We need the steel body between a servo motor's shaft and its magnets, 1,500 a year. It carries the magnets' flux and passes their torque, 58 Nm at peak, to the shaft at up to 3,000 rpm.

Take its front end as datum. The shaft's seat is ground to 35.05 mm and runs from 5 ahead of the datum to 186 behind it. Thirty-six arc magnets, inside radius 33, are bonded round the core in six rings of 30 mm, filling 0 to 180. An end plate closes each end. There are six poles; each sends 0.7 T through the air gap at radius 37.5, over 48°. The core has to stay tight at 120 °C, with no key, and run true enough to balance.

The magnets fix the outside at 66 and the length at 180; the inside is mine to choose. The rotor turns with its magnets, so its steel sees a nearly steady field and needn't be laminated. I turn it from S355 tube, which saves boring out a solid bar.

Only two lands, each 40 long, are bored to 35 H7, one from each end. Between them the bore opens to 41, so no tool has to hold size 90 mm deep. The 12.5 mm of steel left there carries half a pole's flux, about 11 T·mm, at 0.9 T.

At the H7 limit the grip is still 0.025, or 54 MPa. With friction at 0.12 the lands pass about 970 Nm, so a plain shrink fit does. Core and shaft are both steel and grow alike, so heat doesn't loosen it. A 1 mm chamfer leads the shaft in.

CAD program (build123d, mm):

```python
"""Rotor core."""

from build123d import *

LEAD_IN = 0.5
SHEET_T = 0.5
SHEETS = 360
STACK_L = SHEETS * SHEET_T
CORE_SEAT_D = 35
CORE_D, CORE_LAND, CORE_RELIEF_D = 66, 40, 41


def half_section(*corners):
    """Sketch of a turned piece from corners (diameter, z); a third number chamfers that corner, a negative one rounds it."""
    with BuildSketch(Plane.XZ) as sketch:
        with BuildLine():
            Polyline(*[(d / 2, z) for d, z, *_ in corners], close=True)
        make_face()
        for d, z, size in (corner for corner in corners if len(corner) == 3):
            corner = sketch.vertices().sort_by_distance((d / 2, z, 0))[0]
            if size > 0:
                chamfer(corner, size)
            else:
                fillet(corner, -size)
    return sketch.sketch


with BuildPart() as core:
    revolve(half_section(
        (CORE_SEAT_D, 0, 1), (CORE_D, 0, LEAD_IN), (CORE_D, STACK_L, LEAD_IN), (CORE_SEAT_D, STACK_L, 1), (CORE_SEAT_D, STACK_L - CORE_LAND),
        (CORE_RELIEF_D, STACK_L - CORE_LAND), (CORE_RELIEF_D, CORE_LAND), (CORE_SEAT_D, CORE_LAND)), Axis.Z)

result = core.part
```
